High voltage enters our vacuum pump through a small port in the side of its neck. You design the port's tube and its CF16 sealing edge. Distances run inward from the joint face.

- Edge: tip circle 18.3 mm, 0.65 mm deep, flank 20°, biting a copper gasket 21.25 mm across.
- Bolt flange, a separate piece: recess 21.4 mm down to a shoulder at 5 mm, then a 19.1 mm hole.
- Neck: 304L tube, 108 × 2 mm, with a 19 mm hole. On the port's axis its inner wall is at 33.5 mm.
- Internals pass down the neck 35.8 mm from the joint face.

A 5 mm pin at 7 kV runs along the centre and needs 5.5 mm of vacuum around it. The port is baked at 250 °C and must leak less than 1e-10 mbar·L/s of helium. We have no face-grooving tool. Quantity: 300 a year.

Tube and sealing edge are one piece, turned from 304L bar, because a separate tube would add another vacuum weld.

The bore follows from the voltage: (16 − 5) / 2 = 5.5 mm around the pin. The stub is 18.9 mm outside, so it passes the flange's hole and fits the neck's with 0.1 mm of play for welding. That leaves a 1.45 mm wall.

At the joint the part widens to a 21.43 mm head, 0.03 mm over the flange's recess for a press fit. The head's back bears on the shoulder at 5 mm and takes the screws' pull. The knife edge's flank runs out at the rim, so no face groove is needed, and tip and flanks are cut in one chucking. The seam with the flange stays outside the seal.

The stub ends square, 34 mm from the joint face. That is within 0.5 mm of the neck's curved inner wall all round, so it needs no saddle cut, and the internals still pass it.

CAD program (CadQuery, mm):

```python
"""Side port."""

from math import radians, tan
import cadquery as cq

CF16 = dict(od=34, thick=7.5, bore=16, recess=21.4, knife=18.3, circle=27, holes=6, hole=4.4, gasket_bore=16.2, groove=1.1, seat=5, tight=0.03)
KNIFE_DEPTH, KNIFE_ANGLE, KNIFE_BACK, RECESS_DEPTH = 0.65, 20, 0.2, 1.2
HOLE_EDGE = 0.2
FIT = 0.1  # play of a machined seat that is welded or brazed
PORT_D = 19
PORT_L = 34
PORT_KNIFE = (CF16, CF16["recess"] + CF16["tight"], PORT_D - FIT, PORT_L)


def turned(profile):
    """A solid of revolution about z, from (radius, z) corners."""
    return cq.Workplane("XZ").polyline(profile).close().revolve(360, (0, 0, 0), (0, 1, 0))


def knife_edge(cf, outside):
    """Section of a CF knife edge from the bore to that diameter; the flange's face is z = 0."""
    tip, r = cf["knife"] / 2, outside / 2
    trough = KNIFE_DEPTH + (r - tip) * tan(radians(KNIFE_ANGLE))
    return [(cf["bore"] / 2, RECESS_DEPTH), (tip - KNIFE_BACK, RECESS_DEPTH), (tip, KNIFE_DEPTH), (r, trough)]


def knife_ring(cf, outside, tube_d, end):
    """A knife edge that faces -z. Behind it is a weld socket whose floor is at end, or a stub that reaches so far."""
    r, seat = outside / 2, cf["seat"]
    return turned([*knife_edge(cf, outside), (r, seat - HOLE_EDGE), (r - HOLE_EDGE, seat), (tube_d / 2, seat), (tube_d / 2, end), (cf["bore"] / 2, end)])


result = knife_ring(*PORT_KNIFE)
```
